In the knee of a wearable seat, a brace props the upper strut when the wearer sits. This pin joins the two.

- Load: 3.2 kN from the brace, twice that when someone sits down hard.
- The brace turns on the pin through two polymer bushes of 8.08 mm bore before they are pressed in. Measured from the middle plane, each reaches from 2.3 to 14.3 mm.
- The pin is fast in the strut's two plastic lugs, which reach from 15.3 to 25.6 mm on each side. Their holes are made to suit the pin.
- The cheeks of a fork pass at 27.4 mm on each side; nothing may touch them.
- It goes in from one side, late in assembly.
- Dry running, damp surroundings.
- 40,000 a year.

Half the load acts at the middle of each bush, about 12 mm from the middle of the lug: 1,610 × 12 = 19 N m. On a 7.8 mm shank that is 19,300 / 46.6 = 415 MPa, and twice as much in a hard sit. That calls for hardened steel. I use 23MnB4 at about 36 HRC, zinc-plated against damp.

A plain shank with a small head is a one-blow heading job.

The shank is 7.8 mm, not 8, so that it still runs freely once the bushes have closed a little in the brace and the plating is on. The same diameter runs right through, and the lugs are made 0.05 mm tighter to hold it.

Its length is 50 mm, so both ends lie inside the lugs' faces and clear the fork. The head is countersunk, 10 mm across and 1.2 mm high, so it sinks into its lug and stops the pin at depth. The other end is chamfered to enter.

The part in FreeCAD (millimetres):

```python
"""Brace pin. Along z, the countersunk head on top."""

import FreeCAD as App
import Part
from FreeCAD import Vector

PIN_D, PIN_L, PIN_HEAD_D, PIN_HEAD_H = 7.8, 50, 10, 1  # the brace's pin; the bushes' running play comes off its shank


def turned(*corners):
    """A round body from its half section (radius, z)."""
    points = [Vector(r, 0, z) for r, z in corners]
    face = Part.Face(Part.makePolygon(points + points[:1]))
    return face.revolve(Vector(0, 0, 0), Vector(0, 0, 1), 360)


def brace_pin_section():
    r, top = PIN_D / 2, PIN_L / 2
    return [(0, -top), (r - 0.4, -top), (r, -top + 0.5), (r, top - PIN_HEAD_H - 0.2), (PIN_HEAD_D / 2, top - 0.2), (PIN_HEAD_D / 2, top), (0, top)]


result = turned(*brace_pin_section())
Part.show(result)
```
